- This is the raised base between a window robot's cover and its carrying grip. Its top is visible all round the grip.
- Datum: the cover's deck at z = 0; x across and y forward from the robot's middle.
- It stands on the deck, in a trim panel's D-shaped opening of 84.4 × 200.9 mm, y = −100.7 to 100.2. The panel's collar ends at z = 6.8.
- The grip's two feet, 34 mm wide, stand on it at z = 7, from y = 39 to 85.5 and from −97.5 to −76. The stub of a moulding gate, 6 mm wide, is left under the front foot's rim at (0, 84.2). Screws of 2.9 mm come up through the deck at (±8.5, 53) and (±9.5, −85).
- Deck bosses 2 mm high lie under it: 7 mm across at (0, 0) and 11 mm at (0, −85).
- A 5 mm cord and a small lead pass between y = −93 and −78, near x = 0.
- The grip is pulled with 100 N, 25 N at each screw, and is also leaned on.
- Splashes and detergent; 30,000 a year.

Only the top and its edge show, and the screws must clamp through the piece without crushing it. A hollow tray suits that, injection moulded in ABS and open toward the deck.

It is 84 × 200.5 mm at the deck, which leaves 0.2 mm to the panel all round there and, through the draft and the rounded upper edge, 0.6 mm at the collar's end, and 7 mm high, so its top stands 0.2 mm over the panel's collar. The top is 2 mm thick and the rim 1.8 mm. The upper edge is rounded by 0.8 mm.

Four bosses of 6.2 mm run down to the deck round 3.2 mm holes, so each screw's clamping force goes straight through. Four cross ribs, 1 mm thick, also reach the deck. They lie at y = −55, −15, 25 and 75, clear of the deck's bosses. When somebody leans on the grip, the rib at y = 75 and two bosses bear the front foot. The rear foot has no rib under it: it bears on its two bosses, where 200 N adds 5 MPa, and near the rim. The other three ribs support the open top between the feet.

The ribs are half as thick as the top, because ABS allows 50 to 60%: at 1.4 mm, 70% of the top's thickness, they would leave sink marks across the visible top.

An 11 × 15.4 mm slot passes cord and lead. A pocket of 8.5 × 2.5 mm, 0.6 mm deep, takes the stub of the grip's gate. The walls draft by 1°, and the inside corners under the top have a 0.7 mm radius; the upright ones between ribs and rim are sharp.

The part in CadQuery (millimetres):

```python
"""Plinth. The deck, z = 0 in the brief, is at z = 68 here; x and y are the same."""

import math
import cadquery as cq

DRAFT = 1.0
RIB_DRAFT = 0.6
INSIDE_ROUND = 0.7
CLEAR = 3.2
BOSS = 6.2
PLINTH_PLAN = (42, 100, 15, -100.5, 70, 30)
DECK_TOP = 68
PLINTH_TOP = 75
HANDLE_FRONT = 85.5
FRONT_LEG_SCREWS, REAR_LEG_SCREWS = [(8.5, 53), (-8.5, 53)], [(9.5, -85), (-9.5, -85)]


def plan(sizes, inset=0):
    """The plinth's D outline: straight front and sides, round corners, arched tail."""
    half, front, front_r, tail, tail_r, rear_r = (v + k * inset for v, k in zip(sizes, (-1, -1, -1, 1, -1, -1)))
    cx = half - rear_r
    cy = tail + tail_r - math.sqrt((tail_r - rear_r) ** 2 - cx**2)
    reach = tail_r / (tail_r - rear_r)
    tx, ty = cx * reach, tail + tail_r + (cy - tail - tail_r) * reach
    return (
        cq.Workplane("XY", origin=(0, 0, DECK_TOP))
        .moveTo(half - front_r, front)
        .lineTo(front_r - half, front)
        .tangentArcPoint((-half, front - front_r), relative=False)
        .lineTo(-half, cy)
        .tangentArcPoint((-tx, ty), relative=False)
        .threePointArc((0, tail), (tx, ty))
        .tangentArcPoint((half, cy), relative=False)
        .lineTo(half, front - front_r)
        .tangentArcPoint((half - front_r, front), relative=False)
        .close()
    )


GATE_SINK = 0.6
CAP_GATE = 6
CEILING = PLINTH_TOP - 2

plinth = plan(PLINTH_PLAN).extrude(PLINTH_TOP - DECK_TOP, taper=DRAFT)
plinth = plinth.faces(">Z").edges().fillet(0.8)
plinth = plinth.cut(plan(PLINTH_PLAN, 1.8).extrude(CEILING - DECK_TOP, taper=DRAFT))

ribs = (
    cq.Workplane("XY", origin=(0, 0, CEILING))
    .pushPoints([(0, y) for y in (-55, -15, 25, 75)])
    .rect(82, 1)
    .extrude(DECK_TOP - CEILING, taper=RIB_DRAFT)
)
bosses = (
    cq.Workplane("XY", origin=(0, 0, CEILING))
    .pushPoints(FRONT_LEG_SCREWS + REAR_LEG_SCREWS)
    .circle(BOSS / 2)
    .extrude(DECK_TOP - CEILING, taper=DRAFT)
)
plinth = plinth.union(ribs).union(bosses)

# Rounds the corners where walls, ribs and bosses meet the ceiling
plinth = plinth.faces("|Z").faces(">Z[-2]").edges().fillet(INSIDE_ROUND)

screw_holes = (
    cq.Workplane("XY", origin=(0, 0, DECK_TOP))
    .pushPoints(FRONT_LEG_SCREWS + REAR_LEG_SCREWS)
    .circle(CLEAR / 2)
    .extrude(PLINTH_TOP - DECK_TOP)
)
cord_way = (
    cq.Workplane("XY", origin=(0, -85.3, PLINTH_TOP))
    .rect(11, 15.4)
    .extrude(CEILING - PLINTH_TOP)
    .edges("|Z")
    .fillet(2)
)
gate = (
    cq.Workplane("XY", origin=(0, HANDLE_FRONT - 1.3, PLINTH_TOP))
    .slot2D(CAP_GATE + 2.5, 2.5)
    .extrude(-GATE_SINK, taper=DRAFT)
)

result = plinth.cut(screw_holes).cut(cord_way).cut(gate)
```
